Four microphones listen through the top of a robot's head. Their board hangs from a removable piece of the crown, which is yours to design.

Origin: the head's seam, on the centreline, at the top face of the board; forward is toward the face. The board lies 10.5 forward. Its sound ports are 12 and 36 to either side, its holes for 2 mm screws 24 to either side. It is 96 long, and its ends lie under two ribs of the face shell, which keep it from rising. Each port has a foam washer, 5 across and 1.5 thick, that seals when squeezed to 1. The opening in the white face shell runs 20 forward of the seam. It is 79 wide at board height, its ends lean outward 35° as they rise, and they widen 4° a side toward the seam. The middle of its front edge has a pocket low in the wall, 5 wide and 0.7 deep, for a gate's vestige. The crown is 10.5 above the board in the middle, 1.9 thick, and must run on unbroken. The face shell ends 0.3 short of the seam, for a shadow gap, and the rear shell's tongue reaches 2.2 forward of the seam, beneath that edge.

10,000 a year. Sound must not leak from one port to the next inside the head.

The piece continues the crown, so it has the shell's own curve, wall and white ABS. It is 0.15 smaller than the opening on each side. The sloping ends make it a keystone: it can't drop into the head, and the board it carries hangs from it. The shell's ribs over the board's ends keep it from lifting out.

Two posts, 4 across, reach down to the board and take its screws. Four more end 1 mm above the board, just where the foam washers are squeezed by 0.5. Each of these has a bore right through the crown, 1.4 wide near the outside and slightly wider below, so every microphone has its own closed channel. The holes at the surface stay small and the core pins can draw downward.

Along the seam the underside is cut back for the rear shell's tongue, which then lies beneath the edge. The mould parts along the crown, just under the visible face, and the gate sits low on the front edge, out of sight.

The model, in build123d:

```python
"""Microphone cover. Here z = 0 is the middle of the head, so the board's top face lies at z = 41; x = 0 is the seam, and forward is -x."""

import math
from functools import cache
from build123d import *

DRAFT, LEAST_DRAFT = 1, 0.6
SHUT_OFF = 4
REVEAL, LIP = 0.3, 2.2  # the seams: shadow gap, and height of the tongue
LIP_PLAY = 0.15
SMALL_BOSS = 4
SMALL_PILOT = 1.6
HEAD_SEAM = (0, 70, 51.5, 52.5)  # control rows: x, half width, height above, height below
FACE_ROWS = [HEAD_SEAM, (-30, 69.5, 51, 52), (-51, 68, 50.5, 50.5), (-58, 67, 49, 38), (-64, 22, 45, 42), (-64, 5, 5, 5)]
BACK_ROWS = [HEAD_SEAM, (14, 69.5, 50, 52), (32, 67, 40, 50.5), (43, 60, 37, 45), (56, 31, 15, 27), (56, 5, 5, 5)]
HEAD_WALL = 1.9  # the face shell's
FULL_ABOVE, FULL_BELOW = 2.9, 2.6  # exponents of the cross-section
MIC_X = -10.5
MIC_Z = 41
MIC_PORTS, MIC_SCREWS, MIC_PORT_D = (-36, -12, 12, 36), (-24, 24), 1.4
GASKET_T = 1.5
GASKET_SQUEEZE = 0.5
COVER_L = 20
COVER_HALF = 39.5
COVER_KEY = 35


def slope(angle):
    return math.tan(math.radians(angle))


def pin(d, tip, root, draft=LEAST_DRAFT):
    """A boss or a cored hole along z: d across at its tip, growing with the draft toward its root."""
    way = Plane((0, 0, tip), z_dir=(0, 0, root - tip))
    length = abs(root - tip)
    return Solid.make_cone(d / 2, d / 2 + length * slope(draft), length, way) if draft else Solid.make_cylinder(d / 2, length, way)


def pilot(d, mouth, floor):
    """The cored hole for a thread-forming screw: d across at its mouth."""
    return pin(d, mouth, floor, -LEAST_DRAFT)


def blend(rows, t):
    """The row at t on the smooth curve that the control rows span."""
    n = len(rows) - 1
    return [sum(math.comb(n, k) * t**k * (1 - t) ** (n - k) * row[i] for k, row in enumerate(rows)) for i in range(len(rows[0]))]


def head_section(x, half, above, below):
    points = []
    for k in range(32):
        across, up = math.sin(k * math.pi / 16), -math.cos(k * math.pi / 16)
        full = FULL_ABOVE if up > 0 else FULL_BELOW
        reach = (abs(across) ** full + abs(up) ** full) ** (-1 / full)
        points.append(Vector(x, half * across * reach, (above if up > 0 else below) * up * reach))
    return Wire([Edge.make_spline(points, periodic=True, parameters=list(range(33)))])


@cache
def head_skin(way, inset=0):
    """The front (-1) or rear (1) half of the head, or what lies so far inside it."""
    rows = FACE_ROWS if way < 0 else BACK_ROWS
    shrink = [1 - inset / abs(size) for size in (rows[-1][0], *HEAD_SEAM[1:])]
    rows = [[size * by for size, by in zip(row, shrink)] for row in rows]
    return Solid.make_loft([head_section(*blend(rows, k / 14)) for k in range(15)])


def seam_plug(x0, inset0, x1, inset1):
    """A short slice with the seam's outline, for tongue and rebate."""
    return Solid.make_loft([head_section(x, *[size - inset for size in HEAD_SEAM[1:]]) for x, inset in ((x0, inset0), (x1, inset1))], ruled=True)


@cache
def plain_face():
    with BuildPart() as shell:
        add(head_skin(-1))
        add(head_skin(-1, HEAD_WALL), mode=Mode.SUBTRACT)
        split(bisect_by=Plane.YZ.offset(-REVEAL), keep=Keep.BOTTOM)
        add(seam_plug(-LIP, HEAD_WALL / 2 + 0.04, 1, HEAD_WALL / 2 - 0.02), mode=Mode.SUBTRACT)
    return shell.part


def cover_key(play=0):
    """The microphone cover's place in the crown: a keystone that widens upward and toward the seam."""
    def end(x, half):
        wide = half + 20 * slope(COVER_KEY)
        return Wire.make_polygon([(x, -half, MIC_Z), (x, half, MIC_Z), (x, wide, MIC_Z + 20), (x, -wide, MIC_Z + 20)])
    return Solid.make_loft([end(play - COVER_L, COVER_HALF - play), end(2, COVER_HALF - play + (COVER_L + 2) * slope(SHUT_OFF))], ruled=True)


with BuildPart() as cover:
    add(plain_face())
    add(cover_key(LIP_PLAY), mode=Mode.INTERSECT)
    with BuildPart(mode=Mode.PRIVATE) as posts:
        with Locations([(MIC_X, y) for y in MIC_SCREWS]):
            add(pin(SMALL_BOSS, MIC_Z, MIC_Z + 12, DRAFT))
        with Locations([(MIC_X, y) for y in MIC_PORTS]):  # these end in the gaskets
            add(pin(SMALL_BOSS, MIC_Z + GASKET_T - GASKET_SQUEEZE, MIC_Z + 12, DRAFT))
        add(head_skin(-1, HEAD_WALL / 2), mode=Mode.INTERSECT)
    add(posts.part)
    with Locations([(MIC_X, y) for y in MIC_PORTS]):
        add(pin(MIC_PORT_D, MIC_Z + 12, MIC_Z), mode=Mode.SUBTRACT)
    with Locations([(MIC_X, y) for y in MIC_SCREWS]):
        add(pilot(SMALL_PILOT, MIC_Z, MIC_Z + 7), mode=Mode.SUBTRACT)

result = cover.part
```
